- Hub of a four-cup suction frame at the end of a 1.9 m arm, where every gram costs swing torque.
- Datum: the swivel's axis, on this part's top.
- Above: a clamp, 74 mm square, with M6 threads at (-28, -28), (-28, 28) and (28, 28).
- A 25 mm spindle, fixed to the arm, stands through the middle. The clamp grips it, and the frame turns about it only while the clamp is loosened to set its heading. A 48 mm washer on the spindle's end, 0.4 mm below this part, then keeps the frame from dropping.
- Below: four square bars lie outward at 67.4° either side of the x axis, both ways. Each has M6 threads 60 and 105 mm from the axis.
- On top: a vacuum manifold, 25.4 x 90 mm, centred at x 62, held by M4 screws at (54, ±22).
- Load: two cups on each side, 360 mm out in y, bring about 96 N a side when the arm lifts.
- 60 a year; dusty room.

Low mass at the end of the arm points to aluminium. The plate is 9.53 mm 6061-T6, laser-cut, drilled, tapped and anodised.

Its outline, 160 x 236 mm with 20 mm corners, covers the manifold in x and the outer bar screws in y, which stand at 97 mm. Eight 6.6 mm holes take the bars' screws. Two in line on each bar fix its heading without a fitted joint. Three more holes take the clamp's screws, and two M4 threads the manifold.

The middle hole is 26 mm, so the plate stays 0.5 mm clear of the spindle all round, and the clamp alone centres and grips the frame on it.

Each pair of cups bends the plate at the clamp's screws, 28 mm from the axis: 96 x 332 = 32 N m. Less two screw holes, the section has 146.8 x 9.53² / 6 = 2,220 mm³, which makes about 14 MPa, far below what 6061-T6 bears.

The model, in CadQuery:

```python
"""Centre plate."""

from math import atan2, cos, degrees, radians, sin
import cadquery as cq

SPINDLE_D = 25
CLAMP_SCREWS = [(-28, -28), (-28, 28), (28, 28)]  # round the spindle; the fourth corner is the free jaw
CUPS_Y = 720
SPOKE_SCREWS = (60, 105)
SPOKE_LANDS = 150
SPOKE_ANGLE = degrees(atan2(CUPS_Y / 2, SPOKE_LANDS))
CENTRE_W, CENTRE_L, CENTRE_T = 160, 236, 9.53
MANIFOLD_X = 62
MANIFOLD_SCREWS = [(-8, -22), (-8, 22)]
CLEAR = {3: 3.4, 4: 4.5, 5: 5.5, 6: 6.6, 8: 9, 10: 11, 12: 13.5, 16: 17.5}

SPOKE_ANGLES = (SPOKE_ANGLE, 180 - SPOKE_ANGLE, 180 + SPOKE_ANGLE, -SPOKE_ANGLE)
CENTRE_SPOKE_HOLES = [(r * cos(radians(a)), r * sin(radians(a))) for a in SPOKE_ANGLES for r in SPOKE_SCREWS]
CENTRE_THREADS = [(MANIFOLD_X + x, y) for x, y in MANIFOLD_SCREWS]

plate = (
    cq.Workplane("XY")
    .rect(CENTRE_W, CENTRE_L)
    .extrude(-CENTRE_T)
    .edges("|Z")
    .fillet(20)
    .faces(">Z")
    .workplane(origin=(0, 0, 0))
    .hole(SPINDLE_D + 1)
    .pushPoints(CENTRE_SPOKE_HOLES + CLAMP_SCREWS)
    .hole(CLEAR[6])
    .pushPoints(CENTRE_THREADS)
    .hole(4)
)

result = plate
```
